Design the housing round the gear motor of an automatic screwdriver. It stands between two end caps, and heights are from the lower cap's top face.
- Motor, fixed to the lower cap: 87.5 mm long and 54 mm across at its widest.
- A cable socket reaches 2 mm below the upper cap. Its leads need at least 9 mm between socket and motor.
- Both caps are 60 mm square with 4 mm chamfers, and have M3 clearance holes on a 47 mm square. The lower screws enter this part by 10.2 mm, the upper ones by 7.2 mm.
- The lower screws also hold the whole driver to its bracket. If the head runs into an obstacle they carry 340 N together.
- A plate stands 31 mm behind the motor's axis.
- The part connects both caps to earth.
- Indoor use, handled during service.
- 300 a year; one die or mould may be spent on it.

Everything the case needs runs straight from end to end: walls, room for the motor and four screw bosses. That suits an extrusion in 6063-T6, sawn slightly over length, then faced to 99 mm and tapped at both ends. Milled from solid, its 3 mm inside corners would need a 6 mm cutter reaching halfway down a 99 mm bore from each end.

The outside follows the 60 mm caps. Walls of 2.5 mm leave 55 mm inside, so the 54 mm motor has 0.5 mm each side. The bosses fill the corners, which a round motor leaves free, and stay about 2.5 mm clear of it.

The length is 87.5 mm of motor, 2 mm of socket and 9.5 mm for the leads.

Threads at the lower end are 11 mm deep for screws that enter 10.2 mm; in an impact each holds 340/4 = 85 N. The upper threads are 8 mm deep. The case is powder coated, with its contact faces masked for the earth.

The model, in build123d:

```python
"""Driver case. An extruded tube with a screw boss in each corner."""

import math
from build123d import *

SIDES = (-1, 1)
CUT = Mode.SUBTRACT
HEAD_X, HEAD_Y = -136, 108  # the motor's axis
HEAD_Z = 473
DRIVER_W, DRIVER_CORNER, DRIVER_PLATE_T, LOWER_CAP_T, CASE_H, UPPER_CAP_T = 60, 4, 10, 8, 99, 6
CASE_WALL = 2.5
CASE_BOLTS = 47
DRIVER_Z = HEAD_Z + DRIVER_PLATE_T
CASE_Z = DRIVER_Z + LOWER_CAP_T
DRIVER_TOP = CASE_Z + CASE_H + UPPER_CAP_T
PITCH = {2.5: 0.45, 3: 0.5, 4: 0.7, 5: 0.8, 6: 1, 8: 1.25}


def grid(dx, dy, x=0, y=0):
    return [(x + a * dx / 2, y + b * dy / 2) for a in SIDES for b in SIDES]


def on_bit(z):
    return Pos(HEAD_X, HEAD_Y, z)


class Screws:
    """Like screws at spots on faces whose z points to the heads. grip: from the face to the thread or nut; sink: depth of the counterbore."""
    placed = {}

    def __init__(self, kind, d, length, faces, spots, grip, sink=0, clinch=False, insert=False):
        self.kind, self.d, self.length, self.grip, self.sink = kind, d, length, grip, sink
        self.faces = [face * Pos(x, y) for face in (faces if isinstance(faces, list) else [faces]) for x, y in spots]
        self.names = self.enter(f"{kind} screw M{d}x{length}", [face * Pos(0, 0, -sink) for face in self.faces])
        self.nuts = self.enter(f"Clinch nut M{d}", [face * Pos(0, 0, -grip) * Rot(180, 0, 0) for face in self.faces]) if clinch else []
        self.inserts = self.enter(f"Insert M{d}", [face * Pos(0, 0, -grip) for face in self.faces]) if insert else []

    def enter(self, piece, places):
        there = self.placed.setdefault(piece, [])
        there += places
        return [f"{piece}-{k + 1}" for k in range(len(there) - len(places), len(there))]


def lifted(places, z):
    return [place * Pos(0, 0, z) for place in places]


def under(place, z=0):
    return place * Pos(0, 0, -z) * Rot(0, 180, 0)


ONE = [(0, 0)]
DRIVER_SCREWS = Screws("Cap", 3, 25, under(on_bit(HEAD_Z)), grid(CASE_BOLTS, CASE_BOLTS), DRIVER_PLATE_T + LOWER_CAP_T, 3.2)
UPPER_CAP_SCREWS = Screws("Cap", 3, 10, on_bit(DRIVER_TOP), grid(CASE_BOLTS, CASE_BOLTS), UPPER_CAP_T, 3.2)


def span(size):
    return size if isinstance(size, tuple) else (-size / 2, size / 2)


def boss(d, z, spots=ONE, mode=Mode.ADD, on=Pos()):
    z0, z1 = sorted(span(z))
    with Locations(*[place * Pos(x, y, (z0 + z1) / 2) for place in (on if isinstance(on, list) else [on]) for x, y in spots]):
        Cylinder(d / 2, z1 - z0, mode=mode)


def bore(d, z, spots=ONE, on=Pos()):
    boss(d, z, spots, CUT, on)


def seen_from(at, places):
    return [at.inverse() * place for place in places]


def thread_depth(screws):
    return math.ceil(2 * (screws.length + screws.sink - screws.grip + 1.5 * PITCH[screws.d])) / 2


def blind_thread(d, depth, faces):
    """A tapped hole whose drill runs two pitches past the thread."""
    bore(d, (-depth, 0), on=faces)
    bore(d - PITCH[d], (-depth - 2 * PITCH[d], 0), on=faces)


def tapped_holes(at, *fastenings, through=0):
    """Blind threads that end 1.5 pitches past the screws' tips, or threads of the length given."""
    for screws in fastenings:
        faces = seen_from(at, lifted(screws.faces, -screws.grip))
        bore(screws.d, (-through, 0), on=faces) if through else blind_thread(screws.d, thread_depth(screws), faces)


def driver_outline():
    with BuildSketch() as outline:
        Rectangle(DRIVER_W, DRIVER_W)
        chamfer(outline.vertices(), DRIVER_CORNER)
        fillet(outline.vertices(), 2)
    return outline.sketch


def driver_room():
    inside = DRIVER_W - 2 * CASE_WALL
    with BuildSketch() as room:
        Rectangle(inside, inside)
        with GridLocations(inside, inside, 2, 2):
            Rectangle(15, 15, mode=CUT)
        fillet(room.vertices(), 3)
    return room.sketch


with BuildPart() as case:
    extrude(driver_outline(), amount=CASE_H)
    extrude(driver_room(), amount=CASE_H, mode=CUT)
    tapped_holes(on_bit(CASE_Z), DRIVER_SCREWS, UPPER_CAP_SCREWS)

result = case.part
```
